This is the upper half of a robot's forearm. A side plate at the elbow carries it, and it carries the turned lower half with a motor joint inside. Measure from where the forearm's axis meets the axis of the plate's bolt circle.

- Side plate: its face is 77 mm out. It has six M4 holes and two 4 mm dowel holes on a 60 mm circle, round a 44 mm opening for the lead.
- Lower half: 88 mm across, meeting this part 61.5 mm down. Its spigot is 81.86 mm across and 14 long, with eight M3 threads and four 3 mm pin holes halfway up.
- The joint's tail, 63 mm across, reaches up to 19 mm below the datum.
- The elbow's drum, 92 mm across, lies parallel to the bolt circle's axis, 90 mm up and 20 mm aside. The forearm swings round it.
- Up to 70 N m in bending or twist. 200 a year.

Two hollow cylinders cross here, one closed by a dome. Casting gives that shape without waste, so I use investment-cast A356 in T6, and machine the boss face, the socket and the holes.

The tube is 88 mm outside with a 3.5 mm wall. 70 N m bends it to only about 4 MPa, so strength doesn't set the wall. The dome's centre lies 93 mm from the elbow's axis, which leaves about 3 mm between it and the drum as the forearm swings.

The side boss is 74 mm across and hollow. Eight lugs, 10 mm wide, grow inward from its wall to carry the threads and dowels. They stop 25 mm from the centre, so the lead has a clear way in.

The socket takes the spigot in an 82 mm bore with 3 mm of wall. Its four pins take the twist: 70 / 0.041 / 4 = 427 N each, or 47 MPa on the wall.

CAD program (CadQuery, mm):

```python
"""Forearm head. The origin lies on the forearm's axis, 90 mm above the brief's datum; x points out to the side plate, and z up."""

import math
import cadquery as cq

PRESS = 0.02  # interference of a press fit, ground or reamed
LEAD_IN = 0.5
PITCH = {3: 0.5, 4: 0.7}
CLEARANCE = {3: 3.4}
SUNK_HEAD = 2.24  # ISO 10642, times the thread
SUNK_BELOW = 0.3  # a countersunk head lies this far under a curved face; the M3 heads here 0.1 less

CARTRIDGE_LENGTH = 32.5  # from its output face to its back
HOUSING_FLANGE, SEAT_RING = 6, 8
J4_X = 77
J5_Z = -198
DRUM_WALL = 3
SQUARE = (0, 90, 180, 270)
FOREARM_TUBE, FOREARM_WALL, BOSS, BOSS_Z, BOSS_CIRCLE, NOSE_SPIGOT = 88, 3.5, 74, -90, 60, 14
BLEND = 5


def turned(profile):
    """Revolves corners (radius, height) about the z axis."""
    return cq.Workplane("XZ").polyline(profile).close().revolve(360, (0, 0, 0), (0, 1, 0))


def capsule(d, centre, end):
    """A round bar along z, domed about that centre at its upper end."""
    r = d / 2
    c = r * math.sqrt(0.5)
    return (
        cq.Workplane("YZ")
        .moveTo(0, end)
        .lineTo(-r, end)
        .lineTo(-r, centre)
        .threePointArc((-c, centre + c), (0, centre + r))
        .close()
        .revolve(360, (0, 0, 0), (0, 1, 0))
    )


def polar(radius, degrees):
    return radius * math.cos(math.radians(degrees)), radius * math.sin(math.radians(degrees))


def radial_at(d, angles, z):
    """Places round a cylinder, pointing outward."""
    return [
        cq.Location((0, 0, 0), (0, 0, 1), angle) * cq.Location((d / 2, 0, z), (0, 1, 0), 90)
        for angle in angles
    ]


def tapped(size, depth):
    r, core = size / 2, (size - PITCH[size]) / 2
    bottom = depth + 2 * PITCH[size]
    return turned([(0, 0.2), (r, 0.2), (r, -depth), (core, -depth), (core, -bottom), (0, -bottom - 0.6 * core)])


def sunk(size, depth, below=0):
    r, head = CLEARANCE[size] / 2, SUNK_HEAD * size / 2 + below
    bottom = depth + 0.5
    return turned([(0, 0.2), (head + 0.2, 0.2), (r, r - head), (r, -bottom), (0, -bottom - 0.6 * r)])


def plain(d, depth):
    r = d / 2
    return turned([(0, 0.2), (r, 0.2), (r, -depth), (0, -depth - 0.6 * r)])


def drill(part, places, tool):
    """Like holes, each going down the z axis of its place."""
    for place in places:
        part = part.cut(cq.Workplane(obj=tool.val().moved(place)))
    return part


NOSE_Z = J5_Z + CARTRIDGE_LENGTH + HOUSING_FLANGE + SEAT_RING
NOSE_SOCKET = FOREARM_TUBE - 2 * DRUM_WALL

BOSS_SCREWS, BOSS_DOWELS = (0, 45, 135, 180, 225, 315), (90, 270)


def boss_places(angles):
    places = []
    for angle in angles:
        y, z = polar(BOSS_CIRCLE / 2, angle)
        places.append(cq.Location(cq.Plane((J4_X, y, BOSS_Z + z), (0, 1, 0), (1, 0, 0))))
    return places


def forearm_cores():
    r, socket = FOREARM_TUBE / 2 - FOREARM_WALL, NOSE_SOCKET / 2
    tube = capsule(2 * r, BOSS_Z - 1, NOSE_Z - 20).union(
        turned([
            (0, NOSE_Z),
            (socket + LEAD_IN, NOSE_Z),
            (socket, NOSE_Z + LEAD_IN),
            (socket, NOSE_Z + NOSE_SPIGOT + 1),
            (0, NOSE_Z + NOSE_SPIGOT + 1),
        ])
    )
    side = cq.Workplane("YZ", origin=(0, 0, BOSS_Z))
    lugs = side.polarArray(BOSS_CIRCLE / 2 + 5, 0, 360, 8).slot2D(20, 10).extrude(J4_X + 20)
    boss = side.circle(BOSS / 2 - FOREARM_WALL).extrude(J4_X + 20).cut(lugs)
    return tube, boss


def forearm_body():
    boss = cq.Workplane("YZ", origin=(0, 0, BOSS_Z)).circle(BOSS / 2).extrude(J4_X)
    body = capsule(FOREARM_TUBE, BOSS_Z - 1, NOSE_Z).union(boss)
    # the seam where the two cast bodies meet
    return body.edges().filter(lambda e: e.geomType() not in ("LINE", "CIRCLE")).fillet(BLEND)


part = forearm_body()
for core in forearm_cores():
    part = part.cut(core)

nose_hole_z = NOSE_Z + NOSE_SPIGOT / 2
nose_screws = radial_at(FOREARM_TUBE, [22.5 + 45 * k for k in range(8)], nose_hole_z)
nose_pins = radial_at(FOREARM_TUBE, SQUARE, nose_hole_z)

part = drill(part, boss_places(BOSS_SCREWS), tapped(4, 10))
part = drill(part, boss_places(BOSS_DOWELS), plain(4 - PRESS, 9))
part = drill(part, nose_screws, sunk(3, DRUM_WALL, SUNK_BELOW - 0.1))
part = drill(part, nose_pins, plain(3, DRUM_WALL + 1))

result = part
```
